- Job: guides one tine of a fork truck through the base of a 540 kg painting robot, and passes the lift into the base.
- Tine: 120 × 50 mm, entering from either end.
- Datum: the pocket's centre line, at the height of its seat.
- Seat: two round pads, 44 mm across, each with an M12 thread. They lie 130 mm either side of mid-length and 6 mm outward of the centre line.
- Room: the base casting leaves 81 mm on the inner side and 129 mm above the seat. Its overhang ends 24 mm inward of the centre line, so the pads are open from above. The base plate's edge is 86 mm outward, and the plate is 600 mm long.
- Load: half the robot, doubled for jolts, 5.3 kN upward.
- Painted shop floors, knocks from tines.
- 600 a year.

The tine needs a closed channel that can be knocked about, so I drew 370 mm of standard 150 × 100 × 8 mm box section, to be sawn to length without welding. Inside it is 134 × 84 mm: 7 mm of play each side of the tine, and 72 mm of height left over the 12 mm screw heads.

A section of 156 × 126 mm would use more of the room and leave 10 mm each side of the tine, but it is not a standard size, so it can't be sawn from stock. The 150 × 100 mm section clears the casting by 6 mm on the inner side and 29 mm above.

The tine lifts the roof, the side walls pull on the floor, and two M12 screws hold the floor down. Each screw takes 2.65 kN in the middle of a 142 mm span: 2,650 × 142 / 4 = 94 N m. If only 60 mm of the tube's length works, less the 13.5 mm hole, that is 190 MPa, under the 355 MPa yield of S355.

The screws stand inside the tube, so each has a 20 mm hole above it in the roof, which lets the 18 mm head and the driver in.

The model, in CadQuery:

```python
"""Fork pocket."""

import cadquery as cq

CLEAR = {3: 3.4, 4: 4.5, 5: 5.5, 6: 6.6, 8: 9.0, 10: 11.0, 12: 13.5, 16: 17.5, 20: 22.0}

POCKET_WIDTH = 150  # with the height and the wall, a standard box section
POCKET_HEIGHT = 100
POCKET_LENGTH = 370
POCKET_WALL = 8
POCKET_RADIUS = 20
POCKET_BOLTS = [(6, y) for y in (-130, 130)]


def make_fork_pocket():
    middle = (0, 0, POCKET_HEIGHT / 2)
    inside = (
        cq.Workplane("XY", origin=middle)
        .box(POCKET_WIDTH - 2 * POCKET_WALL, POCKET_LENGTH, POCKET_HEIGHT - 2 * POCKET_WALL)
        .edges("|Y")
        .fillet(POCKET_RADIUS - POCKET_WALL)
    )
    return (
        cq.Workplane("XY", origin=middle)
        .box(POCKET_WIDTH, POCKET_LENGTH, POCKET_HEIGHT)
        .edges("|Y")
        .fillet(POCKET_RADIUS)
        .cut(inside)
        .copyWorkplane(cq.Workplane("XY", origin=(0, 0, POCKET_WALL)))
        .pushPoints(POCKET_BOLTS)
        .hole(CLEAR[12], POCKET_WALL)
        .copyWorkplane(cq.Workplane("XY", origin=(0, 0, POCKET_HEIGHT)))
        .pushPoints(POCKET_BOLTS)
        .hole(20, POCKET_WALL)  # a way in for the driver
    )


result = make_fork_pocket()
```
